Each arm carriage of a take-out robot drives itself along a fixed rack. This part holds its motor and reducer behind the carriage plate.

x runs back from the plate, y from the arm's centre line to the left as one faces the plate from behind, z up from the plate's two M6 screws, which come through at y ±26.

- Rack: teeth face back, pitch line at x 67.5, z −34 to −14.
- Pinion: 36 mm pitch diameter, 24 mm wide; it starts 11 mm below the reducer's flange.
- Reducer, shaft down: 60 mm case, 40 mm pilot, four M5 threads on a 52 mm circle.
- Valve or input unit on top: M4 at x 134, y ±28.
- Chain spacer below: M4 at x 123 and 139, y 23.
- The neighbouring drive comes to 79 mm, centre to centre.
- Tooth force: 990 N peak along the rack, from 20° teeth.
- Oily air; 1,000 a year.

The shelf must keep the pinion in mesh while the teeth push sideways, so I mill it from one block of 6061, 151 × 72 × 16 mm, and powder-coat it with seats and threads masked. At 72 mm wide it passes the neighbouring drive with 7 mm to spare.

The reducer's axis is at x = 67.5 + 18 = 85.5. Its flange sits in a 61 mm recess, 6 mm deep. That lowers the pinion to z −9 to −33, where 19 mm of its width meets the rack. The remaining 10 mm floor has the 40 mm pilot hole and four M5 holes, countersunk from below.

The front edge has two M6 threads, 17 mm deep and centred in the thickness. The peak tooth force acts 67.5 mm behind the plate: 990 × 0.0675 = 67 N m, or 1.3 kN on each screw in turn, across their 52 mm spacing. The teeth also push the pinion back with 990 × tan 20° = 360 N, 23.5 mm below the screws. The shelf then pries on its upper edge, 8 mm above them, which adds 360 × 31.5 / 8 / 2 = 0.7 kN a screw. M6 screws of class 8.8, tightened to about 9 kN each, hold these 2 kN.

The four M4 threads for the valve and the chain spacer go right through. One shelf therefore serves both carriages.

CAD program (FreeCAD, mm):

```python
"""Kick shelf, in the robot's x and z, with y from the arm's centre line: the plate's rear face lies at x = -93, back is -x, and the plate's M6 screws lie at z = 605."""

import math
import FreeCAD as App
import Part
from FreeCAD import Vector

PRODUCT, RUNNER = -1, 1
ARM_Y = {PRODUCT: -323, RUNNER: -243}
THREAD = {3: (0.5, 3.4, 5.5, 6.5, 2.5, 2), 4: (0.7, 4.5, 7, 8, 3, 2.5), 5: (0.8, 5.5, 8.5, 9.5, 4, 3), 6: (1, 6.6, 10, 11, 5, 4),
          8: (1.25, 9, 13, 14.5, 6, 5), 10: (1.5, 11, 16, 17.5, 8, 6), 12: (1.75, 13.5, 18, 20, 10, 8)}
GUIDE = {20: dict(w=20, h=17.5, pitch=60, screw=5, sink=8.5, bw=44, bl=77.5, bh=30, gap=4.6, span=36, holes=32, bscrew=5, deep=6),  # HGH20CA
         15: dict(w=15, h=12.5, pitch=60, screw=4, sink=5.3, bw=34, bl=57, bh=24, gap=4.5, span=26, holes=26, bscrew=4, deep=6),  # EG15
         12: dict(w=12, h=8, pitch=50, screw=3, sink=4.5, bw=27, bl=45, bh=13, gap=3, span=20, holes=20, bscrew=3, deep=3.5)}  # MGN12H; only every second hole is used and drawn
REDUCER = {"Traverse": dict(case=90, nose=68, circle=80, screw=6, out=22, key=6, collar=10, wheel=28, radial=2800),
           "Kick": dict(case=60, nose=40, circle=52, screw=5, out=14, key=5, collar=11, wheel=24, radial=500),
           "Lift": dict(case=70, nose=52, circle=62, screw=5, out=16, key=5, collar=11, wheel=24, radial=1700)}
CROSS_X = (-162, -117)
MODULE = 1.5
PINION_TEETH = 24
RACK_PITCH_X = CROSS_X[0] + MODULE
PINION_R = MODULE * PINION_TEETH / 2
PINION_X = RACK_PITCH_X - PINION_R
UNIT = {"Servo drive": (40, 150, 130, 162), "Motion controller": (110, 90, 36, 102), "Contactor": (45, 72, 62, 84), "Circuit breaker": (36, 78, 62, 90),
        "Safety relay": (45, 96, 85, 108),
        "Power supply": (30, 150, 97, 162), "Mains filter": (44, 70, 34, 82), "Braking resistor": (26, 120, 15, 132),
        "Valve island": (62, 76, 46, 88), "Gripper valve": (24, 44, 46, 56), "Input module": (24, 44, 46, 56), "Vacuum generator": (18, 52, 30, 64), "Filter regulator": (38, 40, 85, 52)}
PLATE_X = (CROSS_X[1] + GUIDE[15]["bh"], CROSS_X[1] + GUIDE[15]["bh"] + 12)
SHELF_X, SHELF_W, SHELF_Z, KICK_Z = -244, 72, (597, 613), 607
SHELF_SCREWS, VALVE_X = [(v, sum(SHELF_Z) / 2) for v in (-26, 26)], -227
CHAIN = {"Traverse": (56, 25, 83.5, 695, 40, 55), "Product kick": (64, 40, 149, -644, -588, -474), "Runner kick": (32, 20, 59, -375, -243, -208),
         "Product lift": (55, 30, 93, 1170, 699, 1060), "Runner lift": (40, 16, 57.5, 1247, 755, 1190)}
CHAIN_SCREW = 12
X_CHAIN_X = {PRODUCT: -204, RUNNER: -224}
WEST, UP, DOWN = Vector(-1, 0, 0), Vector(0, 0, 1), Vector(0, 0, -1)


def turned(profile):
    """A solid of revolution about z from (diameter, z) corners."""
    points = [Vector(d / 2, 0, z) for d, z in profile]
    face = Part.Face(Part.makePolygon(points + points[:1]))
    return face.revolve(Vector(0, 0, 0), Vector(0, 0, 1), 360)


def facing(point, way):
    """A place whose z axis points along way."""
    return App.Placement(point, App.Rotation(Vector(0, 0, 1), way))


def sink(shape, spots, way, profile):
    """Cuts a hole of (diameter, depth) steps at each spot."""
    tool = turned([(0, 0), *profile, *([(0, profile[-1][1])] if profile[-1][0] else [])])
    return shape.cut([tool.transformed(facing(spot, way).toMatrix()) for spot in spots])


def tapped(shape, size, spots, way, depth, through=False):
    """A blind thread is drilled three pitches deeper, and ends in the drill's point."""
    pitch = THREAD[size][0]
    core, floor = round(size - pitch, 1), depth + 3 * pitch
    return sink(shape, spots, way, [(size, 0), (size, depth)] + ([] if through else [(core, depth), (core, floor), (0, floor + 0.3 * core)]))


def countersunk(shape, size, spots, way, depth):
    hole = THREAD[size][1]
    cone = 2.24 * size + 0.1
    return sink(shape, spots, way, [(cone, 0), (hole, (cone - hole) / 2), (hole, depth)])


def square(u, v, pitch):
    return [(u + a * pitch / 2, v + b * pitch / 2) for a in (-1, 1) for b in (-1, 1)]


def on_circle(u, v, circle):
    return square(u, v, circle / math.sqrt(2))


def at_x(x, spots):
    return [Vector(x, u, v) for u, v in spots]


def at_z(z, spots):
    return [Vector(u, v, z) for u, v in spots]


def chain_screws(name, end):
    """Where the two screws of a chain's end lie: (along the run, across it)."""
    width, _, _, bend, *ends = CHAIN[name]
    along = ends[end] + math.copysign(CHAIN_SCREW, bend - ends[end])
    return [(along, way * min(10, width / 2 - 8)) for way in (-1, 1)]


def lugs(unit, u, v):
    reach = UNIT[unit][3] / 2
    return [(u, v + way * reach) for way in (-1, 1)]


def reducer_seat(shape, axis, centre, recess, wall):
    """Cuts the seat of a reducer that is pushed in downwards at centre."""
    r = REDUCER[axis]
    shape = sink(shape, [centre], DOWN, [(r["case"] + 1, 0), (r["case"] + 1, recess), (r["nose"], recess), (r["nose"], recess + wall)])
    spots = at_z(centre.z - recess - wall, on_circle(centre.x, centre.y, r["circle"]))
    return countersunk(shape, r["screw"], spots, UP, wall)


CHAIN_SPACER_SCREWS = [(X_CHAIN_X[RUNNER] + x, y - ARM_Y[RUNNER]) for y, x in chain_screws("Runner kick", 1)]

(z0, z1), half = SHELF_Z, SHELF_W / 2
part = Part.makeBox(PLATE_X[0] - SHELF_X, SHELF_W, z1 - z0, Vector(SHELF_X, -half, z0))
corners = [e for e in part.Edges
           if abs(e.CenterOfMass.x - SHELF_X) < 1e-6 and abs(e.CenterOfMass.z - (z0 + z1) / 2) < 1e-6]
part = part.makeFillet(8, corners)
part = reducer_seat(part, "Kick", Vector(PINION_X, 0, z1), z1 - KICK_Z, KICK_Z - z0)
part = tapped(part, 6, at_x(PLATE_X[0], SHELF_SCREWS), WEST, 17)
part = tapped(part, 4, at_z(z1, lugs("Gripper valve", VALVE_X, 0) + CHAIN_SPACER_SCREWS), DOWN, z1 - z0, through=True)

result = part
Part.show(result)
```
